- Lid over a service opening in the rear cover of an indoor vehicle; it comes off with a hand tool.
- Datum: middle of the opening, on the cover's outer face.
- The opening is 216 mm wide and 22 mm high, with corner radius 3.
- The cover is 1.5 mm steel with M4 nuts pressed in at 120 mm left and right of the middle.
- A display housing begins 18 mm above the middle. Below, the next opening in the cover begins 34 mm from the middle.
- It carries no load, but must not rattle or show sharp edges.
- 100 a year.

The opening only needs a plain lid, so this is a laser cut plate of 1.5 mm steel with one slight bend, from the sheet that the cover itself is made of. It can be cut from the same sheets and coated with them.

At 260 x 30 mm it overlaps the opening by 22 mm at each end, where the screws sit, and by 4 mm above and below. Its upper edge stays 3 mm under the display housing. A rim bent outward would stiffen it and take no more height, but nothing loads the lid.

A flat lid can rattle: only the two screws hold it, 240 mm apart, and nothing presses its middle on the cover. So this one has a slight bend across its middle, which stands 2 mm nearer the cover than the screw holes do. It is drawn free. When the screws pull the ends on, they press the middle on with at least 48 x 210,000 N/mm2 x 8.44 mm4 x 2 mm / (240 mm)3 = 12 N, against the lid's weight of 0.9 N. The bend is 1.9 degrees, and a press brake may miss it by 1: that still leaves about 6 N, while a bend of 1 mm could come out flat. An even bow would not do: pulled flat, it presses only near the screws.

The holes are 4.8 mm for M4 screws at ±120, which takes up the coating and small errors between the nuts. They lie 10 mm from the ends. Corners are rounded to 4 mm; the edges are brushed before powder coating.

The part in CadQuery (millimetres):

```python
"""Service flap."""

import cadquery as cq

SKIN = 1.5  # sheet of all covers and panels
FLAP_WIDE = 260
FLAP_HIGH = 30
FLAP_SCREW_Y = 120
FLAP_BEND = 2  # the free lid's middle stands so much nearer the cover than its screw holes
CLEAR = {2: 2.4, 3: 3.4, 4: 4.5, 5: 5.5, 6: 6.6, 8: 9, 10: 11}
SIDES = (-1, 1)

outline = (
    cq.Workplane("XY")
    .box(FLAP_WIDE, FLAP_HIGH, 2 * (SKIN + 2 * FLAP_BEND))
    .edges("|Z")
    .fillet(4)
    .faces(">Z")
    .workplane(origin=(0, 0, 0))
    .pushPoints([(s * FLAP_SCREW_Y, 0) for s in SIDES])
    .hole(CLEAR[4] + 0.3)
)

# the bent sheet from below, drawn past both ends
inside = [(-2 * FLAP_SCREW_Y, 2 * FLAP_BEND), (0, 0), (2 * FLAP_SCREW_Y, 2 * FLAP_BEND)]
flap = (
    cq.Workplane("XZ")
    .polyline(inside + [(x, z + SKIN) for x, z in inside[::-1]])
    .close()
    .extrude(FLAP_HIGH, both=True)
    .intersect(outline)
)

result = flap
```
